Please design the sheet for a servo motor's stator stack, 36 mm long in all. We need 216,000 a year, 72 for each motor.

The stack is glued into an 80 mm bore. Inside it turns an eight-pole rotor, 48.5 across, with 0.4 mWb a pole at up to 3000 rpm, so the flux alternates at 200 Hz. The running gap is 0.5. Twelve coils of 128 turns of 0.355 wire are wound by needle, each round its own tooth; one tooth points straight up.

At the top a radial 3 mm dowel from the housing reaches in to 39 from the axis and clocks the stack. Moulded insulators at both ends centre themselves on 2 mm studs at radius 36.6, at 0, 150 and 210 degrees from the horizontal. They may shrink by some tenths. Peak torque is 4 N m, and there is no fan, so losses matter.

At this number a progressive die is plain economy. I take M400-50A at 0.5 mm: at 200 Hz I estimate about 12 W in the whole stack, still to be tested, and thinner sheet would need more strokes for each motor.

The ring is 79.9 across with a 49.5 bore. Teeth have parallel sides 8 wide, so even a full pole's flux gives 0.4 mWb / (8 x 36 mm²) = 1.4 T. Half of it returns through the yoke, 4.2 deep at the slots' corners, at about 1.3 T. The slot mouths are 1.8 wide, enough for the needle's wire while the tips stay broad.

The keyway for the dowel is 3.1 wide with its floor at 38.6, behind the top tooth. The stud holes are radial slots, 2.1 by 2.8, also behind teeth: their flanks centre the insulator whatever it shrinks. The punches' own corners have 0.25 radius or more.

CAD program (build123d, mm):

```python
"""Stator lamination."""

from math import cos, dist, radians, tan
from build123d import *

DOWEL_D = 3
SHEET = 0.5
STATOR_D, STATOR_ID = 79.9, 49.5  # 0.1 for an epoxy that is cured hot, so that the housing shrinks onto it
SLOTS, TOOTH_W, SLOT_FLOOR, SLOT_MOUTH, SLOT_R = 12, 8, 35.5, 1.8, 0.8
TIP_TOP, TIP_ROOT, PUNCH_R = 25.6, 26.6, 0.25
KEYWAY_W, KEYWAY_FLOOR = DOWEL_D + 0.1, 38.6  # behind the top tooth, for the housing's dowel
SLOT_ANGLE = 360 / SLOTS
FIRST_TOOTH = 150
TEETH = [FIRST_TOOTH + k * SLOT_ANGLE for k in range(SLOTS)]  # phases U, V, W in turn
SLOT_ANGLES = [a + SLOT_ANGLE / 2 for a in TEETH]
STUD_R = 36.6
STUD_ANGLES = (0, 150, 210)
STUD_SLOT_W, STUD_SLOT_L = 2.1, 2.8  # they stand in radial slots, whose flanks centre the moulding however it shrinks


def rounded(corners):
    """A polygon of (x, y) or (x, y, radius) corners."""
    with BuildSketch() as sketch:
        Polygon(*[c[:2] for c in corners], align=None)
        for radius in sorted({c[2] for c in corners if len(c) > 2}):
            spots = [c[:2] for c in corners if c[2:] == (radius,)]
            fillet([v for v in sketch.vertices() if any(dist(s, (v.X, v.Y)) < 1e-6 for s in spots)], radius)
    return sketch.sketch


def slot_half_width(x):
    """Half the width of a slot, x from the axis; the teeth have parallel sides."""
    return x * tan(radians(SLOT_ANGLE / 2)) - TOOTH_W / 2 / cos(radians(SLOT_ANGLE / 2))


def slot_corners():
    side = [(STATOR_ID / 2 - 1, SLOT_MOUTH / 2, PUNCH_R), (TIP_TOP, SLOT_MOUTH / 2, PUNCH_R), (TIP_ROOT, slot_half_width(TIP_ROOT), 2 * PUNCH_R), (SLOT_FLOOR, slot_half_width(SLOT_FLOOR), SLOT_R)]
    return [(x, -y, r) for x, y, r in side] + side[::-1]


def keyway_corners():
    half, out = KEYWAY_W / 2, STATOR_D / 2 + 2 * PUNCH_R
    return [(-half, KEYWAY_FLOOR, PUNCH_R), (half, KEYWAY_FLOOR, PUNCH_R), (half, out, PUNCH_R), (-half, out, PUNCH_R)]


slot, keyway = rounded(slot_corners()), rounded(keyway_corners())
with BuildPart() as lamination:
    with BuildSketch():
        Circle(STATOR_D / 2)
        Circle(STATOR_ID / 2, mode=Mode.SUBTRACT)
        with PolarLocations(0, SLOTS, SLOT_ANGLES[0]):
            add(slot, mode=Mode.SUBTRACT)
        add(keyway, mode=Mode.SUBTRACT)
        with Locations(*[Rot(0, 0, a) * Pos(STUD_R, 0) for a in STUD_ANGLES]):
            SlotOverall(STUD_SLOT_L, STUD_SLOT_W, mode=Mode.SUBTRACT)
    extrude(amount=SHEET)

result = lamination.part
```
